- A sewing hook's bobbin basket has a rib that runs in an open-topped race. This piece closes the race and keeps the rib in.
- Datum: hook axis; heights from the seat on the hook's rim; angles anticlockwise from above.
- Rib: r 14.38, its top 0.03 mm below the seat, sliding at 12 m/s, oiled. The basket's wall beside it reaches r 12.8, and thread up to 0.35 mm passes between.
- Hook: wall r 18.25; the needle passes at r 18.4. The seat ends at a wall 11 mm from the 0° line, with a 0.5 mm inside corner.
- Fixing holes in the rim: M1.6, r 16, at 90° and 182°.
- Above: screw heads on the basket pass 1.85 mm over the seat.
- Thread slides over the piece. The race's wall stops at about 210°, and the thread must be guided on to about 255°.
- A jammed thread lifts the basket with up to 20 N, spread round the rib.
- Needed: 20,000 a year.

A flat, hard underside is what the rib needs, so the gib is blanked from 16MnCr5 strip, case hardened, and ground underneath and round its outer edge.

It is 1.5 mm thick, which leaves 0.35 mm below the passing screw heads. The inner edge at r 13.8 overlaps the rib by 0.58 mm and stands 1 mm or more from the basket's wall, which leaves room for thread. The outer edge follows the hook's wall at 18.25 mm, inside the needle's path.

Countersinks 3.6 mm wide let the M1.6 heads lie flush, so thread cannot catch on them; 0.6 mm of steel is left under each. Levered about the outer edge, 20 N at the inner edge puts about 20 × 4.45 / 2.25 = 40 N on the screws, or 32 MPa even if one took it all.

Past 201° the plate narrows to a horn that ends at 255° and leads the thread off. A 1 mm round on the outer top edge smooths its path. The straight end stands 0.8 mm from the seat's wall, clear of the corner radius.

The part in FreeCAD (millimetres):

```python
"""Gib."""

from math import cos, radians, sin, sqrt

import FreeCAD as App
import Part
from FreeCAD import Vector

BODY_R = 18.25
LIP_R = 13.8
ROOT_R = 0.5
BEAK_END_Y = 11
SCREW_CLEAR = 1.8
GIB_SINK = 3.6
GIB_R = BODY_R
GIB_T, GIB_ROUND, GIB_CORNER = 1.5, 1, 0.6
GIB_END_Y = BEAK_END_Y + ROOT_R + 0.3
GIB_SCREW_R, GIB_SCREW_AT = 16, (90, 182)
HORN_FROM, HORN_BLEND = 201, 6
HORN_MID, HORN_TIP = (15.8, 227), (15.2, 255)  # radius, angle


def polar(r, angle):
    return Vector(r * cos(radians(angle)), r * sin(radians(angle)), 0)


def gib_outline():
    """An arc that covers the race and narrows to the horn."""
    outer_end, inner_end = (
        Vector(sqrt(r**2 - GIB_END_Y**2), GIB_END_Y, 0) for r in (GIB_R, LIP_R)
    )
    knee, tip = polar(GIB_R, HORN_FROM), polar(*HORN_TIP)
    tip_inner = polar(LIP_R, HORN_TIP[1])

    # The blend touches the outer arc and the horn arc from inside
    horn = Part.Arc(knee, polar(*HORN_MID), tip).toShape().Curve
    a, b = GIB_R - HORN_BLEND, horn.Radius - HORN_BLEND
    d = horn.Center.Length
    along = (a**2 - b**2 + d**2) / (2 * d)
    u = horn.Center / d
    center = u * along + Vector(-u.y, u.x, 0) * sqrt(a**2 - along**2)
    blend_start = center * (GIB_R / a)
    blend_mid = center + (knee - center).normalize() * HORN_BLEND
    blend_end = horn.Center + (center - horn.Center) * (horn.Radius / b)

    curves = [
        Part.Arc(outer_end, polar(GIB_R, 120), blend_start),
        Part.Arc(blend_start, blend_mid, blend_end),
        Part.Arc(blend_end, polar(*HORN_MID), tip),
        Part.LineSegment(tip, tip_inner),
        Part.Arc(tip_inner, polar(LIP_R, 120), inner_end),
        Part.LineSegment(inner_end, outer_end),
    ]
    return Part.Face(Part.Wire([c.toShape() for c in curves]))


blank = gib_outline().extrude(Vector(0, 0, GIB_T))

# Top edges, all but the one along the lip
top_edges = [
    e
    for e in blank.Edges
    if e.BoundBox.ZMin > GIB_T / 2
    and isinstance(e.Curve, Part.Circle)
    and abs(e.Curve.Radius - LIP_R) > 0.01
]
# Upright edges at both ends, not those of the horn blend
corner_edges = [
    e
    for e in blank.Edges
    if e.BoundBox.ZLength > GIB_T / 2 and e.CenterOfMass.x > -LIP_R
]
gib = blank.makeFillet(GIB_ROUND, top_edges)
gib = gib.common(blank.makeFillet(GIB_CORNER, corner_edges))

for angle in GIB_SCREW_AT:
    at = polar(GIB_SCREW_R, angle)
    sink_r = GIB_SINK / 2
    hole = Part.makeCylinder(SCREW_CLEAR / 2, GIB_T, at)
    sink = Part.makeCone(0, sink_r, sink_r, at + Vector(0, 0, GIB_T - sink_r))
    gib = gib.cut(hole).cut(sink)

result = gib
Part.show(result)
```
